A sheet-steel control box, 246 mm wide and 346 mm high, hangs on the front of a 60 mm square tube post. The post is part of a hand-guided tool, so the box is pushed about and knocked all day. With its valves it weighs about 10 kg.

Two level supports go between box and post, one for the upper and one for the lower pair of screws. Design that support.
- Screws: M8, 170 mm apart, centred on the post. They are put in from inside the box and stick out 10.5 mm behind its back.
- The post's front face is flat over 48 mm; its corners are rounded.
- Nobody can reach behind the box with a spanner once it is in place.

The tool is painted after welding. We use 48 supports a year.

The screws are 170 mm apart and the post is only 60 mm wide, so each support is a short crossbar whose screws lie 55 mm outside the post on each side. It is laser-cut from S235 and welded across the post's flat front.

As nobody can hold a nut behind the box, the bar itself is tapped M8. The screws stick out 10.5 mm, and a thickness of 12 mm takes all of that while keeping their tips inside the metal. The same thickness makes the bar stiff: even if one screw carried the whole 10 kg, 98 N x 61 mm from the edge of the post's flat would be only 6 N m.

The bar is 30 mm high, which leaves 11 mm of steel above and below each thread. At 200 mm long it runs 15 mm past each screw and stays hidden behind the 246 mm box. The corners are rounded to 6 mm.

The model, in CadQuery:

```python
"""Box rail."""

import cadquery as cq

BOX_GRID, BOX_SCREW, RAIL_T, RAIL_W, RAIL_L = (170, 190), 8, 12, 30, 200
SIDES = (-1, 1)

RAIL_HOLES = [(x * BOX_GRID[0] / 2, 0) for x in SIDES]

rail = (
    cq.Workplane("XY")
    .rect(RAIL_L, RAIL_W)
    .extrude(RAIL_T)
    .edges("|Z")
    .fillet(RAIL_T / 2)
    .faces(">Z")
    .workplane(origin=(0, 0, RAIL_T))
    .pushPoints(RAIL_HOLES)
    .hole(BOX_SCREW)
)

result = rail
```
